This piece passes a child's finger press through the lid of a small flying toy to a switch on the circuit board.
- Datum: top of the switch's plunger at rest, z up.
- The plunger is 2 mm across and travels 0.2 mm. The switch's body lies 1.8 below the datum.
- The lid's roof runs from z = 1.4 to 2.1 and has a 7.6 mm hole, opening to 8.2 on its underside.
- The piece must not fall out through the hole, and the lid must never hold the switch down.
- During assembly it is set on the plunger first and has to stay there while the lid is lowered over it.
- It should still be level with the roof or above it when pressed.
- Seen and touched in use; 100,000 a year.

It is a small visible part, so I mould it in ABS, which gives a hard, clean surface. The cap is 7.2 mm across, with 0.2 mm round it in the hole, and its top stands at z = 2.35. That is 0.25 mm proud, so after the switch's 0.2 mm of travel it still isn't below the roof. The top edge is rounded by 0.4 mm.

A 9.4 mm flange, 1 mm thick, keeps it in. Its upper face lies 0.4 mm below the roof, so the lid can't press the switch unless the errors add up to more than that.

Underneath, a socket 1.3 mm deep with a 2.25 mm bore sits over the plunger and centres the button until the lid is on. It ends 0.5 mm above the switch's body, more than the travel. If the button floats up by its full 0.4 mm, 0.6 mm of its straight bore still holds the plunger.

CAD program (CadQuery, mm):

```python
"""Button."""

import math
import cadquery as cq

SHAFT_Z = 39
DRAFT = 0.55
WALL, LEAD_IN = 0.7, 0.4
CANOPY_H = 20
BUTTON_D = 7.2
BUTTON_PROUD = 0.25
BUTTON_FLANGE_D, BUTTON_FLOAT = 9.4, 0.4  # it floats, so the canopy never holds the key down
BUTTON_SOCKET_D, BUTTON_SOCKET_L, BUTTON_SOCKET_PLAY = 4.3, 1.3, 0.25  # it sits over the key's plunger while the canopy goes on
BOARD_T = 0.8
BOARD_Z = 52.3
KEY_H = 3.8
KEY_STEM_D = 2


def tan(degrees):
    return math.tan(math.radians(degrees))


BOARD_TOP = BOARD_Z + BOARD_T

BUTTON_Z = BOARD_TOP + KEY_H
BUTTON_SEAT = SHAFT_Z + CANOPY_H - WALL - BUTTON_FLOAT - BUTTON_Z

top, r = BUTTON_SEAT + BUTTON_FLOAT + WALL + BUTTON_PROUD, BUTTON_D / 2
wide = BUTTON_SOCKET_D / 2 + BUTTON_SOCKET_L * tan(DRAFT)
bore = (KEY_STEM_D + BUTTON_SOCKET_PLAY) / 2

result = (
    cq.Workplane("XZ")
    .polyline([
        (0, -BUTTON_SOCKET_L),
        (BUTTON_SOCKET_D / 2, -BUTTON_SOCKET_L),
        (wide, 0),
        (BUTTON_FLANGE_D / 2, 0),
        (BUTTON_FLANGE_D / 2, BUTTON_SEAT),
        (r, BUTTON_SEAT),
        (r, top),
        (0, top),
    ])
    .close()
    .revolve(360, (0, 0), (0, 1))
    .faces(">Z").edges("%CIRCLE").fillet(LEAD_IN)
    .faces("<Z").workplane(origin=(0, 0, 0))
    .cskHole(2 * bore, 2 * (bore + 0.3), 90, depth=BUTTON_SOCKET_L)
)
```
